Please draw the upright end of a lift-out malt hopper, two per mill, 2,000 a year. Heights are from the housing's underside, other distances from its middle.

- **Slopes:** two 1 mm sheets at 45 degrees, undersides meeting 41.5 mm up, 267 mm long from there. They have 3.2 mm holes 30, 106, 182 and 258 mm up the slope, 81 mm out. A slot at their foot, 73.7 to 75.7 mm out, lets this part through.
- **End plate:** inner face 86.75 mm out.
- **Rod:** 6 mm, 70 mm up on the middle line, pins the hopper.
- **Rollers:** barrels 35 mm across, with 0.5 mm chamfers, end 73 mm out; necks of 23 mm follow. Axes are 35 mm up, 18.5 mm right and 17.6 mm left; the left one moves by 1 mm. They float 0.25 mm either way, and so does the hopper.
- **Rubber rings:** begin 77.5 mm out.

Kernels from 2.2 mm thick mustn't escape past the barrel ends.

Grain would leak where the nip ends, so this sheet runs on downward as a tongue between the necks. Its inner face is 74.2 mm out, 1.2 mm from the barrels. With all the float used that becomes 1.7 mm, still less than a kernel.

The tongue narrows to about 7 mm just above axis height and ends 1.5 mm below it, with its corners rounded to 3 mm. Hollows of 14.5 mm radius clear the necks by at least 1.6 mm, yet the sheet overlaps the barrels' flat end faces, 34 mm across inside their chamfers, by at least 1.1 mm.

The part is 1 mm aluminium 5052-H32, laser cut, folded and anodised. Two flanges fold outward with a 1 mm radius and lie on the slopes, with holes to match for rivets. Folded that way, they leave the inside smooth for the grain.

The top edge is 195 mm above the slopes' meeting line, about 5.5 mm higher than the slopes. A 6.6 mm hole takes the rod.

The model, in CadQuery:

```python
"""Hopper end. Lies on its inner face; the flanges stand up, outside the hopper.

The origin is on the slopes' meeting line, 41.5 mm above the housing's underside; y points up the hopper.
"""

import cadquery as cq
from math import sqrt

M6, M8 = 6, 8
CLEAR = {M6: 6.6, M8: 8.4}  # clearance holes; this part has only the M6 one, for the rod
FLANGE_T = 1
ROLLER_L = 171
KNURL_L = 146
END_FLOAT = 0.5
BAR_T, BAR_H = 15, 80
HOUSING_W, WALL_L = 107, ROLLER_L + END_FLOAT + 2 * FLANGE_T
WALL_X = (HOUSING_W - BAR_T) / 2
AXIS_H, ROD_H = 35, 70
SHEET, BEND_R, CORNER_R = 1, 1, 2
HOPPER_PLAY, TONGUE_GAP = 0.5, 1.2  # between the end plates; from a tongue to the barrels' ends
HOPPER_H, HOPPER_L, HOPPER_INSIDE = 195, WALL_L - HOPPER_PLAY, KNURL_L + 2 * TONGUE_GAP
APEX_H = BAR_H - (WALL_X - BAR_T / 2)
SLOPE_TOP = 267  # up the slope from the meeting line
FLANGE_FOOT = 22
TONGUE_W, TONGUE_R, TONGUE_DROP, TONGUE_TIP_R = 7, 14.5, 1.5, 3  # it passes between the necks and shuts the end of the nip
RIVET_HOLE = 3.2
RIVET_Y = 81
RIVETS = [30 + 76 * i for i in range(4)]  # the lowest lies inside the housing
SIDES = (-1, 1)


def on_slope(along, above):
    """A point of the hopper's section, from its distance up the slope and above the slope's underside."""
    return (along - above) / sqrt(2), (along + above) / sqrt(2)


def hopper_end_face():
    """The flat middle of a hopper end, between its two bends, with the tongue at its foot."""
    edge, axis = 2 * SHEET + BEND_R, AXIS_H - APEX_H
    x, y = on_slope(SLOPE_TOP, edge)
    shoulder = on_slope(FLANGE_FOOT - SHEET, 0)
    half = [(shoulder[0], axis - TONGUE_DROP), shoulder, on_slope(FLANGE_FOOT - SHEET, edge), (x, y), (x + y - HOPPER_H, HOPPER_H)]
    return (
        cq.Sketch()
        .polygon([*half, *[(-u, v) for u, v in half[::-1]], half[0]])
        .vertices(">Y")
        .fillet(CORNER_R)
        .reset()
        .push([cq.Location((s * (TONGUE_W / 2 + TONGUE_R), axis, 0), (0, 0, 1), 90.0 * (1 - s)) for s in SIDES])
        .circle(TONGUE_R, mode="s")
        .reset()
        .vertices("<Y")
        .fillet(TONGUE_TIP_R)
        .reset()
        .push([(0, ROD_H - APEX_H)])
        .circle(CLEAR[M6] / 2, mode="s")
        .reset()
    )


reach, outer_r = (HOPPER_L - HOPPER_INSIDE) / 2, BEND_R + SHEET
outer_mid, inner_mid = outer_r - outer_r / sqrt(2), outer_r - BEND_R / sqrt(2)
rivet_holes = (
    cq.Workplane(cq.Plane(origin=(0, 0, RIVET_Y - HOPPER_INSIDE / 2), xDir=(1, 1, 0), normal=(-1, 1, 0)))
    .pushPoints([(r, 0) for r in RIVETS])
    .circle(RIVET_HOLE / 2)
    .extrude(3 * SHEET)
)
flange = (
    cq.Workplane(cq.Plane(origin=(*on_slope(FLANGE_FOOT, SHEET), 0), xDir=(-1, 1, 0), normal=(1, 1, 0)))
    .moveTo(outer_r, 0)
    .threePointArc((outer_mid, outer_mid), (0, outer_r))
    .lineTo(0, reach)
    .lineTo(SHEET, reach)
    .lineTo(SHEET, outer_r)
    .threePointArc((inner_mid, inner_mid), (outer_r, SHEET))
    .close()
    .extrude(SLOPE_TOP - FLANGE_FOOT)
    .edges(">Z")
    .edges(">Y")
    .fillet(CORNER_R)
    .cut(rivet_holes)
)
end = (
    cq.Workplane("XY")
    .placeSketch(hopper_end_face())
    .extrude(SHEET)
    .union(flange)
    .union(flange.mirror("YZ"))
)

result = end
```
